Cables rise through the hollow waist gearbox of a palletizing robot, and this part keeps them apart from the gearbox's grease. It stands still in a 120 mm bore that is 49 mm long, and heights count from that bore's lower end: it goes in from above, through a gear sleeve of 124 mm bore that spins around it from 110 to 221 mm, it gives a 120 mm lip seal in the turntable a track at 274 mm, and a plate turns over it at 285 mm with a rubber plug, up to 100 mm wide, dipping into its mouth. The eight cables make a bundle 71 mm across and twist by 180° either way; 300 pieces a year are needed, and the space below the bore is free.

The part has to seal at both ends, pass a 124 mm sleeve and leave the cables room. It is turned from C45 tube, 295 mm long, because steel gives the lip seal a lasting track.

- **Bore:** 104 mm clears the turning plug and leaves 16 mm around the bundle. Both mouths are chamfered for the cables' sake.
- **Holding:** a collar of 123 mm rests on the upper end of the 49 mm seat and still slips through the sleeve. A 2 mm circlip under the seat's lower end keeps the tube from rising.
- **Sealing:** an O-ring groove lies midway along the seat. It leaves 5.7 mm of the 8 mm wall, which is ample, as the tube carries no load but its own weight and the seal's drag.
- **Top:** the tube ends at 283 mm, 2 mm under the plate. Its outer chamfer starts at 278 mm, 4 mm above the lip, and narrows the end to 114.5 mm, the most that a 120 mm lip seal allows: an end of 118 mm would be 3.5 mm too wide, and its edge could catch the lip and fold it as the turntable comes down.

The part in CadQuery (millimetres):

```python
"""Waist cable tube. z = 0 lies 6 mm above the lower end of the bore that holds it."""

import cadquery as cq

SLIP = 0.04


def make_ring(bore, d, height):
    """Washers, shims and plain rings."""
    return cq.Workplane("XY").circle(d / 2).circle(bore / 2).extrude(height)


WAIST_PILOT_HEIGHT = 6


def make_tube(d, bore, foot, seat, top, clip, o_ring):
    """A cable tube, in its reducer's coordinates: held in the carrier between a shoulder and a circlip, sealed there by an O-ring, with a lip seal's track at the top and a lead-in for the lip above it."""
    low, shoulder = foot, seat[1]
    section = [(bore + 3, low), (d - 2, low), (d - SLIP, low + 1.5), (d - SLIP, shoulder), (d + 3, shoulder), (d + 3, shoulder + 8), (d, shoulder + 10), (d, top - 5), (d - 5.5, top),
               (bore + 3, top), (bore, top - 1.5), (bore, low + 1.5)]

    # Diameter, from and to: the circlip's, then the O-ring's.
    middle, cord = sum(seat) / 2, o_ring[1]
    grooves = [(clip[0], seat[0] - clip[1] - 0.15, seat[0]), (d - 1.55 * cord, middle - 0.7 * cord, middle + 0.7 * cord)]

    tube = cq.Workplane("XZ").polyline([(x / 2, z) for x, z in section]).close().revolve(360, (0, 0, 0), (0, 1, 0))
    for groove, start, end in grooves:
        tube = tube.cut(make_ring(groove, d + 1, end - start).translate((0, 0, start)))
    return tube


result = make_tube(
    d=120,
    bore=104,
    foot=-18,
    seat=(-WAIST_PILOT_HEIGHT, 43),  # from, to
    top=277,
    clip=(117.7, 2),  # diameter of its groove, thickness
    o_ring=(115, 3),  # bore, cord
)
```
